In a pneumatic gripper this piece turns the piston's 8 mm stroke into 8 mm of travel at each of two jaws, inside a greased channel 19.5 mm high. Taking its own centre as datum with z along the stroke, it slides on two fixed 4 mm pins at (1.8, -9) and (-1.8, 9), and hangs from a 10 mm rod whose flat end, tapped M4, sits at z = 4.75. The jaws' hardened faces stand at x = ±6, each with a groove 6 mm wide and 3 mm deep at 45 degrees through the centre height, rising toward +y on the +x side and toward -y on the other. With the gripper shut, the jaws' heads fill the space between these faces from y = ±6.4 outward, except for a round-ended recess about each pin: at the first it runs from x = -2.2 to 6 and out to y = -13.5, with a 2 mm chamfer on the corner at its mouth, and at the second it is the same turned half round. Opening draws the heads away. The thrust is 784 N, all of it on one groove if a finger is blocked, and a year's build takes 1,000.

Two wings, 5.96 mm thick and sloping in opposite senses, fill the jaws' grooves. With everything on one wing, about 1,000 N presses square on its 20 mm² flank: 50 MPa, sliding. That calls for a hard skin on a tough core, so it is 16MnCr5, milled with stock, case-hardened, then ground on the wings, the rod's seat and the pin bores.

The wings push in opposite directions and twist the piece. Two lugs reach out to the pins and take the twist, with 0.05 mm of play. The core is cut back to x = ±5.4, 0.6 mm clear of the jaws' faces, and the lugs clear the jaws' heads by 0.4 mm, so only the wings touch the jaws.

The height of 9.5 mm plus the 8 mm stroke leaves 2 mm in the channel. An M4 screw comes up from below, its head sunk in a 4.3 mm counterbore. Its hole is 4.5 mm, so the wedge settles on the pins before it is clamped, and rod and pins don't fight.

The part in CadQuery (millimetres):

```python
"""Wedge. A core with two lugs that run on the centring pins, and two wings that slope in opposite senses"""

from math import cos, radians, sin
import cadquery as cq

EDGE = 0.3  # broken edges and small lead-ins
LEAD = 0.5  # chamfers along the wings' tips
PIN_D = 4
PIN_X = 1.8
PIN_Y = 9
PIN_PLAY = 0.05  # in the wedge
PAD_W = 12
ROOT_R = 0.5
WEDGE_ANGLE = 45
GROOVE_W = 6
GROOVE_DEPTH = 3
CORE_L = 11.2
WEDGE_H = 9.5
LUG_R = 3.6
LUG_FILLET = 2.6
WING_W, WING_X = GROOVE_W - 0.04, PAD_W / 2 + GROOVE_DEPTH - 0.2
WEDGE_HOLE_D = 4.5
WEDGE_CBORE_D = 7.6
WEDGE_CBORE_DEPTH = 4.3
CORE_X = PIN_X + LUG_R
SLOPE_Y, SLOPE_Z = sin(radians(WEDGE_ANGLE)), cos(radians(WEDGE_ANGLE))
PINS = [(PIN_X, -PIN_Y), (-PIN_X, PIN_Y)]


def plain_hole(body, d, lead=EDGE):
    """A hole with a 90 degree lead-in."""
    return body.cskHole(d, d + 2 * lead, 90)


wedge = cq.Workplane("XY").box(2 * WING_X, CORE_L, WEDGE_H)
for x, y in PINS:
    lug = (
        cq.Workplane("XY")
        .center(x, y / 2)
        .slot2D(PIN_Y + 2 * LUG_R, 2 * LUG_R, 90)
        .extrude(WEDGE_H / 2, both=True)
    )
    wedge = wedge.union(lug)
wedge = (
    wedge.edges("|Z")
    .filter(lambda e: abs(abs(e.Center().y) - CORE_L / 2) < 1e-4 and abs(e.Center().x) < WING_X - 1e-4)
    .fillet(LUG_FILLET)
)

# All but the wings is cut back, so that the core stands clear of the jaws' legs
tip, half = WING_X - CORE_X, WING_W / 2
for side in (1, -1):
    waste = (
        cq.Workplane(cq.Plane((side * CORE_X, 0, 0), (side, 0, 0), (0, side * SLOPE_Y, SLOPE_Z)))
        .moveTo(0, 1.5 * CORE_L)
        .lineTo(WING_X, 1.5 * CORE_L)
        .lineTo(WING_X, -1.5 * CORE_L)
        .lineTo(0, -1.5 * CORE_L)
        .lineTo(0, -half - ROOT_R)
        .tangentArcPoint((ROOT_R, -half), relative=False)
        .lineTo(tip - LEAD, -half)
        .lineTo(tip, -half + LEAD)
        .lineTo(tip, half - LEAD)
        .lineTo(tip - LEAD, half)
        .lineTo(ROOT_R, half)
        .tangentArcPoint((0, half + ROOT_R), relative=False)
        .close()
        .extrude(2 * CORE_L, both=True)
    )
    wedge = wedge.cut(waste)

wedge = plain_hole(
    wedge.copyWorkplane(cq.Workplane("XY", origin=(0, 0, WEDGE_H / 2))).pushPoints(PINS),
    PIN_D + PIN_PLAY,
)
wedge = (
    wedge.copyWorkplane(cq.Workplane("YX", origin=(0, 0, -WEDGE_H / 2)))
    .pushPoints([(0, 0)])
    .cboreHole(WEDGE_HOLE_D, WEDGE_CBORE_D, WEDGE_CBORE_DEPTH)
)

result = wedge
```
